Right-hand wall of an 11.3 kg unmanned helicopter's frame; 20 a year. Datum: mast axis and ground; x aft, z up, mm.

Screws (M3) through it hold:
- mast bearings: x±11, z266.5/318/366
- tail take-off: x54/66/78, z274; x54/78, z322
- pinion bearing: x-77/-65/-53, z278; motor: x-80/-50, z321. Both slide 1.2 along x against 125 N.
- floor beams: x-153/-74/-1/82/112 (±4.5), z133
- nose beams: x-192, z164/228 (±4.5)
- boom clamps: x133/198, z302±17
- shelf: x-170/-65/0/95, z210
- nose deck, 2.9 screws: (-197,313) (-197,304) (-187,313) (-156,313)
- spacers: (-124,347) (-220,287) (-160,294) (-161,228) (-181,192) (-43,155) (116,155) (118,257) (-44,256) (-30,271) (-67,193) (-45,394) (152,181)

Two 40x20 servos pass through, eyes 48x10: outputs (10 aft of centre) (-111,300), turned 18°, and (88.5,344.5). An 8 mm bush sits at (12,340). The 119.3 mm gear, z293-306, leaves sideways with the 110 mm tail gear, z285-290, and their hub, z275.5-313.5. Straps 20 wide: x-122/45, z191. Cable grommets, 16 mm: (-176,272) (139,215).

Nearly everything in the frame hangs on this wall, so hole positions matter most. I mill it from 2 mm 7075 sheet: one flat part, no special tooling, and strong enough for screws close to an edge. A laser would leave fine cracks along its cuts in this alloy, and the rotor's shaking could spread them. The tightest inside corners have a 1 mm radius, so the cutter is 2 mm or less. It is deburred by hand and anodised black.

The holes that place the mast and take-off bearings are drilled to a close 3.2 mm. Other M3 holes are 3.4 mm, which lets the remaining parts settle. Motor and pinion bearing get slots with 1.2 mm of travel, and clamping friction holds the mesh. The bush's seat is reamed.

The gear window is 125 mm wide, so the 119.3 mm gear passes with at least 2.3 mm each side. Its lower edge drops to z 275 in the middle for the hub. Servo windows are 41 x 21 mm, and strap slots 22 mm long. The outline follows the outer screws, with a tab at the top for the highest spacer.

CAD program (FreeCAD, mm):

```python
"""Right plate."""

from math import atan2, cos, degrees, radians, sin, tan

import FreeCAD as App
import Part
from FreeCAD import Vector

PLATE = 2
FLOOR_Z = 124
CLEAR = {2: 2.4, 2.5: 2.9, 3: 3.4, 4: 4.5}  # clearance holes by thread
CLOSE = 3.2  # close-fit M3 holes, drilled, for the screws that place a bearing
PLATE_OUTLINE = [(-207, FLOOR_Z, 2), (129, FLOOR_Z, 4), (150, 160, 20), (158, 178, 6), (154, 194, 20), (154, 237, 5), (182, 260, 30),
                 (212, 273, 5), (212, 320, 5), (101, 362, 30), (30, 372, 40), (-38, 372, 4), (-38, 402, 6.5), (-52, 402, 6.5), (-52, 359, 4),
                 (-140, 357, 30), (-227, 335, 4), (-227, 279, 6), (-207, 270, 5)]
GEAR_WINDOW = [(-63, 314), (-63, 283), (-51, 282), (-22, 275), (22, 275), (50, 282), (62, 283), (62, 314)]  # the gear stack comes out through it
NOSE_WINDOW = [(-200, 322), (-167, 322), (-167, 341), (-178, 341), (-200, 334)]
WINDOWS = [(77, 116, 293, 310), (154, 186, 294, 313), (-36, 3, 168, 185), (61, 109, 166, 186), (-109, -97, 135, 162)]  # x0, x1, z0, z1
SPACERS = [(-124, 347), (-220, 287), (-160, 294), (-161, 228), (-181, 192), (-43, 155), (116, 155), (118, 257), (-44, 256), (-30, 271), (-67, 193)]
TOP_SPACER, BRACE_FOOT = (-45, 394), (152, 181)
BEAM_PITCH = 9
BEAM_SCREW_Z = 9
BOWS_X, BELLY_X = (-153, 82, 112), (-74, -1)
DECK_SCREWS = [(-197, 313), (-197, 304), (-187, 313), (-156, 313)]
MODULE = 1
MAIN_TEETH = 118
PINION_TEETH = 12
TAIL_TEETH = 108
SPUR_TEETH = 24
MOTOR_X = -MODULE * (MAIN_TEETH + PINION_TEETH) / 2
TAKEOFF_X = MODULE * (TAIL_TEETH + SPUR_TEETH) / 2
BLOCK_SCREWS = 22
MAST_BLOCKS = [(266.5, 1), (318, -1), (366, 1)]
SHAFT_BLOCK_SCREWS = 24
SHAFT_BLOCKS = [(MOTOR_X, 278, 1), (TAKEOFF_X, 274, 1), (TAKEOFF_X, 322, -1)]
MOTOR_Z = 325
MOUNT_T = 8
MOUNT_SCREWS = 30
MESH_SLOT = 1.2  # the motor mount and the pinion's bearing slide in the plates, so the backlash is set from outside
CRANK_AT = (12, 340)
SIDE_SERVO = (-111, 300)
REAR_SERVO = (88.5, 344.5)
SERVO_L = 40
SERVO_W = 20
SERVO_HOLES = [(u, v) for u in (-34, 14) for v in (-5, 5)]
BOOM_Z = 302
FRAME_CLAMPS, CLAMP_BOLTS = (133, 198), 17
BOX_X = -328
BOX_L = 234
BOX_BEAMS_Z = (164, 228)
ISOLATOR_L = 10
STRAPS_X = (-122, 45)
STRAP_W = 20
STRAP_Z = 191
SHELF_Z = 196
SHELF_H = 20
SHELF_BOLTS = (-170, -65, 0, 95)


def polar(r, angle):
    return r * cos(radians(angle)), r * sin(radians(angle))


def heading(a, b):
    return degrees(atan2(b[1] - a[1], b[0] - a[0]))


def moved(points, to, angle=0):
    c, s = polar(1, angle)
    return [(to[0] + u * c - v * s, to[1] + u * s + v * c) for u, v in points]


SIDE_LINE = heading(SIDE_SERVO, CRANK_AT)
BOX_BEAM_X = BOX_X + BOX_L / 2 + ISOLATOR_L
BLOCK_HOLES = [(s * BLOCK_SCREWS / 2, z) for z, _ in MAST_BLOCKS for s in (-1, 1)]
PINION_BLOCK_HOLES, *TAKEOFF_HOLES = [[(x + s * SHAFT_BLOCK_SCREWS / 2, z) for s in screws] for (x, z, _), screws in zip(SHAFT_BLOCKS, [(-1, 0, 1), (-1, 0, 1), (-1, 1)])]
MOUNT_HOLES = [(MOTOR_X + s * MOUNT_SCREWS / 2, MOTOR_Z - MOUNT_T / 2) for s in (-1, 1)]
TAKEOFF_HOLES, MESH_SLOTS = sum(TAKEOFF_HOLES, []), PINION_BLOCK_HOLES + MOUNT_HOLES
BEAM_END_HOLES = [(x + s * BEAM_PITCH / 2, FLOOR_Z + BEAM_SCREW_Z) for x in BOWS_X + BELLY_X for s in (-1, 1)]
BOX_BEAM_HOLES = [(BOX_BEAM_X + BEAM_SCREW_Z, z + s * BEAM_PITCH / 2) for z in BOX_BEAMS_Z for s in (-1, 1)]
CLAMP_HOLES = [(x, BOOM_Z + s * CLAMP_BOLTS) for x in FRAME_CLAMPS for s in (-1, 1)]
SHELF_HOLES = [(x, SHELF_Z + SHELF_H - 6) for x in SHELF_BOLTS]
SERVO_PACK_WAY = (-176, 272)
REAR_WAY = (139, 215)
GROMMET_D = 16


def prism(edges):
    return Part.Face(Part.Wire(edges)).extrude(Vector(0, 0, PLATE))


def outline(points, radius=0):
    """A closed outline, PLATE thick; a third number in a point rounds that corner."""
    corners = []
    for i, p in enumerate(points):
        r = p[2] if len(p) > 2 else radius
        at = Vector(p[0], p[1], 0)
        if not r:
            corners.append((at, at, at))
            continue
        before, after = points[i - 1], points[(i + 1) % len(points)]
        u = (Vector(before[0], before[1], 0) - at).normalize()
        v = (Vector(after[0], after[1], 0) - at).normalize()
        half = u.getAngle(v) / 2
        reach = r / tan(half)
        middle = at + (u + v).normalize() * (r / sin(half) - r)
        corners.append((at + u * reach, middle, at + v * reach))
    edges = []
    for i, (start, middle, end) in enumerate(corners):
        edges.append(Part.LineSegment(corners[i - 1][2], start).toShape())
        if (end - start).Length > 0:
            edges.append(Part.Arc(start, middle, end).toShape())
    return prism(edges)


def window(x0, x1, y0, y1, radius=3):
    return outline([(x0, y0), (x1, y0), (x1, y1), (x0, y1)], radius)


def circles(points, d):
    return [Part.makeCylinder(d / 2, PLATE, Vector(x, y, 0)) for x, y in points]


def slot(x, y, length, d):
    """A slot along x; length is between the centres of its ends."""
    h, r = length / 2, d / 2
    a, b = Vector(x - h, y - r, 0), Vector(x + h, y - r, 0)
    c, e = Vector(x + h, y + r, 0), Vector(x - h, y + r, 0)
    return prism([Part.LineSegment(a, b).toShape(),
                  Part.Arc(b, Vector(x + h + r, y, 0), c).toShape(),
                  Part.LineSegment(c, e).toShape(),
                  Part.Arc(e, Vector(x - h - r, y, 0), a).toShape()])


def servo_window(to, angle=0):
    l, w = (SERVO_L + 1) / 2, (SERVO_W + 1) / 2
    return outline(moved([(-10 - l, -w), (-10 + l, -w), (-10 + l, w), (-10 - l, w)], to, angle), 1)


def side_plate_blank():
    """What both side plates have: x along the aircraft, y upward."""
    cuts = [outline(GEAR_WINDOW, 4), outline(NOSE_WINDOW, 2), *[window(*w) for w in WINDOWS]]
    cuts += [window(x - STRAP_W / 2 - 1, x + STRAP_W / 2 + 1, STRAP_Z - 2, STRAP_Z + 2, 1) for x in STRAPS_X]
    cuts.append(servo_window(SIDE_SERVO, SIDE_LINE))
    cuts += circles(BLOCK_HOLES + TAKEOFF_HOLES, CLOSE)
    cuts += circles(BEAM_END_HOLES + BOX_BEAM_HOLES + SPACERS + CLAMP_HOLES + DECK_SCREWS + [TOP_SPACER, BRACE_FOOT], CLEAR[3])
    cuts += circles(moved(SERVO_HOLES, SIDE_SERVO, SIDE_LINE) + moved(SERVO_HOLES, REAR_SERVO), CLEAR[2.5])
    cuts += [slot(x, y, MESH_SLOT, CLEAR[3]) for x, y in MESH_SLOTS]
    cuts += circles([CRANK_AT], 8)
    cuts += circles([(35, 341)], 9)
    cuts += circles([(131, 169), (103, 144), (-60, 144), (117, 324), (112, 275), (-130, 338), (145, 294), (191, 274)], 4)
    return outline(PLATE_OUTLINE).cut(cuts)


plate = side_plate_blank().cut([
    servo_window(REAR_SERVO),
    *circles(SHELF_HOLES, CLEAR[3]),
    *circles([SERVO_PACK_WAY, REAR_WAY], GROMMET_D),
])

result = plate
Part.show(result)
```
